In a steering servo's gear train this pinion passes 78 mN m from a 50-tooth wheel, 0.7 mm thick, to a 49-tooth wheel of module 0.3 with a profile shift of −0.4, 9 mm away. It turns on a fixed, greased 2 mm hardened pin at up to 8,400 rpm, and must carry the first wheel and turn with it. Measured from the face of the bush it runs on, the carried wheel lies at 0.05 to 0.75 mm, the driven one at 0.9 to 2.1 mm, and the next gear on the pin begins at 2.25 mm. We need 3,000 a year.

The 9 mm centres and 49 teeth of module 0.3 leave 11 teeth for the pinion. Eleven teeth are undercut below a shift of about 0.35, so it has +0.4, which also matches the wheel's −0.4 and keeps the centres.

The tooth load is 78 / 1.65 = 47 N, on a part with only 0.38 mm between tooth root and bore. It is hobbed in 16MnCr5 and case-hardened, for hard flanks over a tough core.

There is no room for a key. Over the lower 0.7 mm the teeth are turned down from 4.14 to 3.54 mm and their tips ground, and the wheel is pressed over this stub. The teeth carry the torque. The full teeth above are 1.45 mm long, more than the driven wheel's 1.2.

The 2.03 mm bore leaves 0.03 mm for grease. It is reamed soft and needs lapping after hardening. At 2.15 mm long the pinion has 0.1 mm of end play in all.

The part in FreeCAD (millimetres):

```python
"""Pinion 1. z = 0 is its lower end, 0.05 mm above the face of the bush."""

import math
import FreeCAD as App
import Part
from FreeCAD import Vector

PRESSURE_ANGLE = 20
SHIFT = 0.4
MODULE, TEETH = 0.3, 11
DECK = 13.6
END_PLAY, GEAR_GAP = 0.05, 0.15
WHEEL_1_T, WHEEL_2_T = 0.7, 1.2
GEAR_1_Z = DECK + 2 * END_PLAY
WHEEL_2_Z = GEAR_1_Z + WHEEL_1_T + GEAR_GAP
GEAR_3_Z = WHEEL_2_Z + WHEEL_2_T + GEAR_GAP
LONG_PIN = (2, 11.8)  # diameter, length: DIN 5402 needle rollers, which are never over size in either
PIN_PLAY = 0.03

TIP_D = MODULE * (TEETH + 2 + 2 * SHIFT)
ROOT_D = MODULE * (TEETH - 2.5 + 2 * SHIFT)
STUB_D = TIP_D - 2 * MODULE


def polar(r, degrees):
    return Vector(r * math.cos(math.radians(degrees)), r * math.sin(math.radians(degrees)), 0)


def half_section(points):
    """The section of a turned piece from (diameter, z) points."""
    corners = [Vector(d / 2, 0, z) for d, z in points]
    return Part.Face(Part.makePolygon(corners + corners[:1]))


def tooth_gap(length):
    """One gap of the involute gear, centred on +X."""
    pressure = math.radians(PRESSURE_ANGLE)
    base_r, root_r, out_r = MODULE * TEETH / 2 * math.cos(pressure), ROOT_D / 2, TIP_D / 2 + 0.02
    half_tooth = (math.pi / 2 + 2 * SHIFT * math.tan(pressure)) / TEETH + math.tan(pressure) - pressure

    def flank(r, side):
        roll = math.acos(min(base_r / r, 1))
        return polar(r, side * (180 / TEETH - math.degrees(half_tooth - math.tan(roll) + roll)))

    foot_r = root_r + 0.3 * MODULE
    edges = [Part.Arc(flank(foot_r, -1), Vector(root_r, 0, 0), flank(foot_r, 1)).toShape()]
    for side in (1, -1):
        for arc in ((0, 0.2, 0.45), (0.45, 0.7, 1)):
            edges.append(Part.Arc(*[flank(foot_r + share * (out_r - foot_r), side) for share in arc]).toShape())
    outside = Vector(out_r + MODULE, 0, 0)
    edges.append(Part.LineSegment(flank(out_r, 1), outside).toShape())
    edges.append(Part.LineSegment(outside, flank(out_r, -1)).toShape())
    wire = Part.Wire(Part.sortEdges(edges)[0])
    return Part.Face(wire).extrude(Vector(0, 0, length))


def pinion_blank(length, bore, stub):
    """A pinion; over the length of the stub its teeth are turned down to take a wheel."""
    edge, mouth = MODULE / 2, 0.05
    points = [
        (bore, mouth),
        (bore + 2 * mouth, 0),
        (STUB_D - 2 * edge, 0),
        (STUB_D, edge),
        (STUB_D, stub),
        (TIP_D, stub),
        (TIP_D, length - edge),
        (TIP_D - 2 * edge, length),
        (bore + 2 * mouth, length),
        (bore, length - mouth),
    ]
    return half_section(points).revolve(Vector(0, 0, 0), Vector(0, 0, 1), 360)


def pinion(length, bore, stub):
    origin, axis = Vector(0, 0, 0), Vector(0, 0, 1)
    gap = tooth_gap(length)
    gaps = [gap.rotated(origin, axis, i * 360 / TEETH) for i in range(TEETH)]
    part = pinion_blank(length, bore, stub).cut(gaps)
    return part.rotated(origin, axis, 180 / TEETH)  # a tooth on +X


result = pinion(GEAR_3_Z - END_PLAY - GEAR_1_Z, LONG_PIN[0] + PIN_PLAY, WHEEL_1_T)
Part.show(result)
```
